Please design the lid of a small wheel-drive servo, which also mounts it to the chassis. Datum: centre of the seam below it, z up, mm.
- Housing: 40.4 x 19.6; its tongues rise 2.6 at y ±8.68 and x ±19.08.
- 2 mm tapping screws enter 6.4 at x ±18, y ±7.6.
- Chassis: face at z 0.4, M3 screws on 48 to 49 x 10.
- Shaft: 5.93, x -10.2, in a bush 9.05 x 2.2 with 0.4 chamfers, top at z 11.9; 43 N.
- 1.5 mm pins: x 1.2, top z 9.7, 83 N; x 10.8, top z 10.4, 34 N.
- Output wheel: radius 8.43, to z 4.7.
- Third gear: x 1.2, radius 7.82, top z 8.8, with an 11 mm dish, floor z 7.3.
- Second gear: x 10.8, top z 8.8.
- Both pin gears may lift 0.2.
- Label: 10.4 x 15.6.

Indoor use; 200,000 a year.

The lid locates three axes and takes the mounting screws, so I choose nylon with 30% glass, injection moulded and parted at the underside of the tabs. Side walls are 1 mm and the roof 1.1 mm.

The tabs are 2.4 mm thick, each with a gusset. Their 4.5 mm holes on 48.6 x 10 accept M3 over the whole 48 to 49 mm range.

Each pin enters a 1.52 mm socket in a boss whose end stops the gear after 0.2 mm of lift. The first boss reaches down into the gear's dish and takes in 2.2 mm of pin. The raised label frame gives the second socket its roof.

The bush goes into a 9.0 mm seat against a 1 mm shoulder. A 0.08 mm bead lies under its chamfer, so it stays in even if the press fit relaxes. Corner posts have 1.7 mm pilot holes for the case screws.

The model, in CadQuery:

```python
"""Top case. Gear cover with the mounting tabs; the origin is the middle of the upper seam."""

import cadquery as cq
from math import radians, sqrt, tan

LENGTH, WIDTH, CORNER_R = 40.8, 20, 1.2
COVER_H, MIDDLE_H, SHOULDER_H = 6, 20.9, 8.8
DRAFT = 0.6
SLOPE = tan(radians(DRAFT))
TOP_WALL, ROOF = 1, 1.1
EDGE_R, ROOT_R, SEAM = 0.6, 0.3, 0.1
LEAD_IN = 0.3
SCREW_X, SCREW_Y = 18, 7.6
HEAD_PROUD = 0.4
PILOT_D = 1.7
TOP_POST_R = 1.9
TAB_SPAN, TAB_W, TAB_T, TAB_LIFT, TAB_R = 54, 18.4, 2.4, 0.4, 1.5
MOUNT_X, MOUNT_Y, MOUNT_D, MOUNT_SLOT = 48.6, 10, 4.5, 2.5  # standard servo bay: 48 to 49 by 10
GUSSET_T, GUSSET_H, GUSSET_R = 1, 1.7, 0.4
PAD_R, PAD_H, PLATEAU_W = 9.6, 10.7, 17.8
STEP_D, STEP_H, STEP_R, NOSE_D, NOSE_H, NOSE_R = 13.4, 12, 0.5, 11, 12.9, 0.3
FRAME_X0, FRAME_X1, FRAME_H, FRAME_RIM, FRAME_DEPTH, FRAME_R = 1.7, 14.3, 11.3, 0.8, 0.3, 0.4
BUMP_R, SEGMENT_X, SEGMENT_R, SEGMENT_H = 2, 10, 6.6, 10.4
STEP_EDGE_R, BEAD_SET, BEAD_H = 0.2, 0.5, 0.4  # the small step round the shoulder


class Mesh:
    def __init__(self, module, pinion, wheel, face, shift, addendum):
        self.module, self.pinion, self.wheel = module, pinion, wheel
        self.face, self.shift, self.addendum = face, shift, addendum


MESH_1 = Mesh(0.25, 9, 62, 1, 0.4, 1)
MESH_2 = Mesh(0.3, 12, 52, 1.7, 0.4, 0.95)
MESH_3 = Mesh(0.4, 10, 38, 3.6, 0.35, 0.9)
MESH_4 = Mesh(0.6, 11, 27, 4.9, 0.35, 0.9)


def centres(mesh):
    return mesh.module * (mesh.pinion + mesh.wheel) / 2


def wheel_tip_r(mesh):
    return mesh.module * (mesh.wheel / 2 + mesh.addendum - mesh.shift)


OUTPUT_X = -10.2
MIDDLE_X = OUTPUT_X + centres(MESH_4)
OUTER_X = MIDDLE_X + centres(MESH_3)
FLOAT = 0.2  # how far the gears of one shaft can lift off their lower thrust face
FACE_GAP, WHEEL_GAP = 0.5, 0.25  # between wheels that overlap, and round their teeth
PIN_D, LONG_PIN_L, SHORT_PIN_L = 1.5, 15.8, 11.8  # DIN 5402 needle rollers
PIN_SLIP = 0.02
PIN_BOSS_D = 4
THRUST_D = 3
END_PLAY = 0.1
ROOM = 0.2
GEAR_1_H = MESH_1.face + MESH_2.face + 2 * FACE_GAP
GEAR_2_H = MESH_2.face + MESH_4.face + MESH_3.face + 2 * FACE_GAP
GEAR_3_H = MESH_4.face + MESH_3.face + FACE_GAP
DISH_DEPTH = 1.5
SHAFT_HOLE_D = 6.3
BUSH_SEAT_D = 9
BUSH_H = 2.2
BUSH_FLANGE = 1
BUSH_CHAMFER = 0.4
BUSH_BEAD = 0.08
EDGE_BREAK = 0.1
DECK_H = 16.6
THRUST_H = 0.4
LONG_PIN_H, SHORT_PIN_H = 14.8, 19.5
BASE_Z = HEAD_PROUD
LOWER_Z = BASE_Z + COVER_H
UPPER_Z = LOWER_Z + MIDDLE_H
GEAR_1_Z = LOWER_Z + DECK_H + THRUST_H
GEAR_2_Z = GEAR_1_Z + MESH_1.face + FACE_GAP
GEAR_3_Z = GEAR_1_Z + GEAR_1_H
SCREWS = [(sx * SCREW_X, sy * SCREW_Y) for sx in (-1, 1) for sy in (-1, 1)]


def level(z, x=0):
    return cq.Workplane("XY", origin=(x, 0, z))


def rounded_rect(length, width, r):
    return cq.Sketch().rect(length, width).vertices().fillet(r).reset()


def case_section(inset):
    """The case's outline, drawn in by inset."""
    return rounded_rect(LENGTH - 2 * inset, WIDTH - 2 * inset, max(CORNER_R - inset, EDGE_R))


def room_section(inset, post_r):
    """The inside of the case, less its four corner posts."""
    return (
        cq.Sketch()
        .rect(LENGTH - 2 * inset, WIDTH - 2 * inset)
        .rarray(2 * (SCREW_X + post_r), 2 * (SCREW_Y + post_r), 2, 2)
        .rect(4 * post_r, 4 * post_r, mode="s")
        .reset()
        .vertices("not(<X or >X or <Y or >Y)")
        .fillet(post_r)
        .reset()
        .vertices("<X or >X or <Y or >Y")
        .fillet(EDGE_R)
        .reset()
    )


def turned(points, x=0):
    """A half section (radius, height), turned about an upright axis at x."""
    return cq.Workplane("XZ", origin=(x, 0, 0)).polyline(points).close().revolve(360, (0, 0), (0, 1))


def edges_at(body, z):
    """The edges of the flat faces at that height."""
    return body.faces("|Z").filter(lambda f: abs(f.Center().z - z) < 0.001).edges()


def pin_socket(x, d, mouth, floor):
    """A pin's blind socket, with its lead-in."""
    return turned([(0, mouth), (d / 2 + LEAD_IN, mouth), (d / 2, mouth + LEAD_IN), (d / 2, floor), (0, floor)], x)


drawn_in = MIDDLE_H * SLOPE
tab_top, ceiling = TAB_LIFT + TAB_T, PAD_H - ROOF
top = level(0).placeSketch(case_section(drawn_in)).extrude(TAB_LIFT).faces("<Z").edges().chamfer(SEAM)
top = top.union(
    level(TAB_LIFT).placeSketch(case_section(drawn_in)).extrude(SHOULDER_H - BEAD_H - TAB_LIFT, taper=DRAFT)
)
top = edges_at(top, SHOULDER_H - BEAD_H).fillet(ROOT_R)
top = top.union(level(SHOULDER_H - BEAD_H).placeSketch(case_section(drawn_in + BEAD_SET)).extrude(BEAD_H))
top = edges_at(top, SHOULDER_H).fillet(STEP_EDGE_R)

# Slotted mounting tabs, each with one round-backed gusset
slot_l = TAB_SPAN - MOUNT_X
slots = (
    level(TAB_LIFT, MOUNT_X / 2)
    .pushPoints([(0, -MOUNT_Y / 2), (0, MOUNT_Y / 2)])
    .circle(MOUNT_D / 2)
    .extrude(TAB_T, taper=-DRAFT)
    .union(
        level(TAB_LIFT, MOUNT_X / 2)
        .pushPoints([(slot_l / 2, -MOUNT_Y / 2), (slot_l / 2, MOUNT_Y / 2)])
        .rect(slot_l, MOUNT_SLOT)
        .extrude(TAB_T, taper=-DRAFT)
    )
)
tabs = (
    level(TAB_LIFT)
    .placeSketch(rounded_rect(TAB_SPAN, TAB_W, TAB_R))
    .extrude(TAB_T, taper=DRAFT)
    .cut(slots)
    .cut(slots.rotate((0, 0, 0), (0, 0, 1), 180))
    .faces(">Z")
    .edges()
    .fillet(STEP_EDGE_R)
)
top = top.union(tabs)
gusset_l = GUSSET_H + GUSSET_T / 2
for side in (-1, 1):
    root = (side * (LENGTH / 2 - EDGE_R), 0, tab_top + GUSSET_H - gusset_l / 2)
    back = cq.Face.makeFromWires(cq.Workplane("YZ", origin=root).rect(GUSSET_T, gusset_l).val())
    back = back.fillet2D(GUSSET_R, back.Vertices())
    slant = cq.Vector(side * ((TAB_SPAN - LENGTH) / 2 + EDGE_R - LEAD_IN), 0, -GUSSET_H - EDGE_BREAK)
    top = top.union(cq.Workplane(obj=cq.Solid.extrudeLinear(back, slant)))

# Round pad and plateau over the gears
foot = SHOULDER_H - BEAD_H - ROOT_R
plateau_l = FRAME_X1 - FRAME_R - OUTPUT_X
plateau = (
    level(foot, OUTPUT_X)
    .circle(PAD_R)
    .extrude(PAD_H - foot)
    .union(level(foot, OUTPUT_X + plateau_l / 2).rect(plateau_l, PLATEAU_W).extrude(PAD_H - foot))
    .edges("|Z")
    .edges("<X")
    .fillet(BUMP_R)
)
top = top.union(plateau)
top = top.union(level(foot, SEGMENT_X).circle(SEGMENT_R).extrude(SEGMENT_H - foot))

# Label frame, and the bump over the middle pin
frame_x, frame_l = (FRAME_X0 + FRAME_X1) / 2, FRAME_X1 - FRAME_X0
frame = (
    level(foot, frame_x)
    .placeSketch(rounded_rect(frame_l, PLATEAU_W, FRAME_R))
    .extrude(FRAME_H - foot)
    .union(level(foot, MIDDLE_X + BUMP_R / 2).slot2D(3 * BUMP_R, 2 * BUMP_R).extrude(FRAME_H - foot))
)
top = top.union(frame)
top = edges_at(top, FRAME_H).fillet(STEP_EDGE_R)
top = edges_at(top, SEGMENT_H).edges("%CIRCLE").fillet(STEP_EDGE_R)
top = edges_at(top, PAD_H).filter(lambda e: e.BoundingBox().xmin < OUTPUT_X + PAD_R / 2).fillet(STEP_EDGE_R)
top = top.cut(
    level(FRAME_H - FRAME_DEPTH, frame_x)
    .placeSketch(rounded_rect(frame_l - 2 * FRAME_RIM, PLATEAU_W - 2 * FRAME_RIM, STEP_EDGE_R))
    .extrude(FRAME_DEPTH)
)

# Stepped shaft boss
for d, height, edge_r in ((STEP_D, STEP_H, STEP_R), (NOSE_D, NOSE_H, NOSE_R)):
    top = top.union(level(PAD_H, OUTPUT_X).circle(d / 2).extrude(height - PAD_H))
    top = edges_at(top, height).fillet(edge_r)

# Gear room
depth = SHOULDER_H - ROOF
top = top.cut(
    level(0)
    .placeSketch(room_section(drawn_in + TOP_WALL, TOP_POST_R))
    .extrude(depth, taper=DRAFT)
    .faces(">Z")
    .edges()
    .fillet(ROOT_R)
)
room_r, room_l, room_y = PAD_R - ROOF, FRAME_X1 - ROOF - OUTPUT_X, PLATEAU_W / 2 - ROOF
room_x = sqrt(room_r**2 - room_y**2)
top = top.cut(
    level(depth, OUTPUT_X)
    .moveTo(room_x, -room_y)
    .lineTo(room_l, -room_y)
    .lineTo(room_l, room_y)
    .lineTo(room_x, room_y)
    .threePointArc((-room_r, 0), (room_x, -room_y))
    .close()
    .extrude(PAD_H - SHOULDER_H, taper=DRAFT)
)
top = top.cut(level(depth, SEGMENT_X).circle(SEGMENT_R - ROOF).extrude(SEGMENT_H - SHOULDER_H))
top = top.cut(level(depth, MIDDLE_X).circle(wheel_tip_r(MESH_3) + WHEEL_GAP).extrude(PAD_H - SHOULDER_H))

# Sockets that carry the pins' upper ends, in bosses that are the gears' upper thrust faces
for x, boss_d, gear_top, pin_top in (
    (MIDDLE_X, PIN_BOSS_D, GEAR_3_Z + GEAR_3_H - DISH_DEPTH, LONG_PIN_H + LONG_PIN_L),
    (OUTER_X, THRUST_D, GEAR_2_Z + GEAR_2_H, SHORT_PIN_H + SHORT_PIN_L),
):
    mouth = gear_top + FLOAT - UPPER_Z
    top = top.union(level(mouth, x).circle(boss_d / 2).extrude(ceiling - mouth))
    top = top.cut(pin_socket(x, PIN_D + PIN_SLIP, mouth, pin_top + END_PLAY - MIDDLE_H))

# Shaft hole, and the seat that the bush is pressed into, with a bead in its mouth that lies under the bush's chamfer
seat_r, seat_top, hole_r = BUSH_SEAT_D / 2, NOSE_H - BUSH_FLANGE, SHAFT_HOLE_D / 2
mouth = [
    (0, ceiling),
    (seat_r + ROOM, ceiling),
    (seat_r - BUSH_BEAD, ceiling + LEAD_IN),
    (seat_r, seat_top - BUSH_H + BUSH_CHAMFER),
]
top = top.cut(turned([*mouth, (seat_r, seat_top), (hole_r, seat_top), (hole_r, NOSE_H), (0, NOSE_H)], OUTPUT_X))

# Pilot holes of the case screws
pilot = cq.Workplane(
    obj=cq.Solid.makeCone((PILOT_D + depth * SLOPE) / 2, (PILOT_D - depth * SLOPE) / 2, depth)
).union(cq.Workplane(obj=cq.Solid.makeCone(PILOT_D / 2 + LEAD_IN, PILOT_D / 2, LEAD_IN)))
for x, y in SCREWS:
    top = top.cut(pilot.translate((x, y, 0)))

result = top
```
